- The lid of a racing drone's electronics bay. It ties four posts together and carries a video transmitter underneath.
- Datum: the centre of the posts; y to the tail, z up from the posts' tops.
- Posts: M3 threads at x = 11.5 and -11.5, y = 26 and -26, each inside a soft sleeve 7.2 mm across that stands 0.3 mm above the post's top.
- Transmitter: M3, 20 x 20 mm pattern about the datum. It runs hot, and its leads must not short on the lid.
- At the nose, a camera hood up to 15.2 mm wide rises through the lid's level, ahead of y = -28.
- At the tail, an antenna neck 15 mm wide passes through from y = 21.7 to 29.1, narrowing to 8.4 mm at its front. Antenna eyes overhang the lid from y = 14.6, with their underside at z = 3.3.
- The lid must come off with camera and antennas in place.
- 1,000 a year.

A flat, light lid that must not conduct suggests phenolic laminate, routed from 2 mm sheet. That thickness leaves 1.3 mm under the antenna eyes.

The eyes block a straight lift, so the lid goes on 7.2 mm ahead of its place and slides back. Two notches make that possible. The tail notch starts at y = 21.3, so with the lid forward its edge lies at y = 14.1, just ahead of the eyes. The nose notch widens from 10 mm at its floor to 18.8 mm between the tips of the front ears, which pass either side of the hood. Its floor lies at y = -20.5. With the lid forward that comes to y = -27.7, which leaves the hood 0.3 mm. A floor at y = -22.7 would come to y = -29.9, 1.9 mm into the hood's room, and a steeply tilted camera would stop the slide. The floor is flat, because the flanks of a pointed notch would crowd the hood's round back.

What remains at each corner is an ear 7.2 mm wide round a 3.1 mm hole, with 2 mm of laminate each side. It covers the post's sleeve and squeezes it.

Four more 3.1 mm holes take the transmitter. Between and behind them, chevrons, and slots 1.2 mm wide, let its heat out and save a little weight. The upper edge is broken by 0.3 mm.

CAD program (build123d, mm):

```python
"""Top plate."""

from build123d import *

TOP_T = 2
EDGE_BREAK = 0.3
M3_CLOSE = 3.1
POST_X, POST_Y = 11.5, 26
STACK = 20  # 20 x 20 M3 pattern of flight boards and video transmitters
POSTS = [(sx * POST_X, sy * POST_Y) for sy in (-1, 1) for sx in (1, -1)]
STACK_HOLES = [(sx * STACK / 2, sy * STACK / 2) for sy in (-1, 1) for sx in (1, -1)]
EAR_W, EAR_R = 3.6, 3.5  # the top plate's ears, round its screws
EAR_IN, EAR_OUT, EAR_END = POST_X - EAR_W, POST_X + EAR_W, POST_Y + EAR_W
TOP_QUARTER = [(13.5, 0, 40), (14.4, 10.2, 3), (11.3, 13, 3), (11.6, 19, 9), (EAR_OUT, 24.5, EAR_R), (EAR_OUT, EAR_END, EAR_R)]
TOP_NOSE = [(5, -20.5, 4), (9.4, -EAR_END, 2)]  # notch that passes the camera's hood as the plate slides forward
TOP_TAIL = [(EAR_IN, EAR_END, EAR_R), (EAR_IN, 24.7, 1.5), (4.5, 21.3, 1.5)]  # notch for the antenna holder
VENT_R = 0.55
VENT_CHEVRON = [(6.4, 1.6), (8.2, 1.6), (8.2, 6.9), (2, 11), (2, 8.8), (6.4, 5.9)]
VENT_W = 1.2
VENT_FORK = [((0, -5), (0, -1.2)), ((0, -1.2), (3.5, 3.2)), ((1.6, 0.8), (1.6, 2.4)), ((2.8, -1.6), (2.6, -3)), ((3.6, 14.3), (3.6, 17.5))]


def outline(corners):
    """A face through corners (x, y, radius)."""
    with BuildSketch(mode=Mode.PRIVATE) as sketch:
        Polygon(*[c[:2] for c in corners], align=None)
        for x, y, radius in corners:
            if radius:
                fillet(sketch.vertices().sort_by_distance((x, y, 0))[0], radius)
    face = sketch.face()
    return face if face.normal_at().Z > 0 else -face


def both_sides(half):
    """The corners of an outline that is symmetric about X = 0."""
    return half + [(-x, y, r) for x, y, r in reversed(half) if x]


def both_ends(quarter):
    """The +X half of an outline that is also symmetric about Y = 0."""
    return [(x, -y, r) for x, y, r in reversed(quarter) if y] + quarter


def top_outline():
    return outline(both_sides(TOP_NOSE + both_ends(TOP_QUARTER) + TOP_TAIL))


def vent_chevron():
    return outline([(x, y, VENT_R) for x, y in VENT_CHEVRON])


def top_vents():
    with BuildSketch(mode=Mode.PRIVATE) as sketch:
        add(vent_chevron())
        mirror(about=Plane.XZ)
        for start, end in VENT_FORK:
            SlotCenterPoint((Vector(start) + Vector(end)) / 2, end, VENT_W)
        mirror(about=Plane.YZ)
    return sketch.sketch


with BuildPart() as plate:
    extrude(top_outline(), TOP_T)
    chamfer(plate.faces().sort_by(Axis.Z)[-1].edges(), EDGE_BREAK)
    extrude(top_vents(), TOP_T, dir=(0, 0, 1), mode=Mode.SUBTRACT)
    with Locations(*POSTS, *STACK_HOLES):
        Hole(M3_CLOSE / 2)

result = plate.part
```
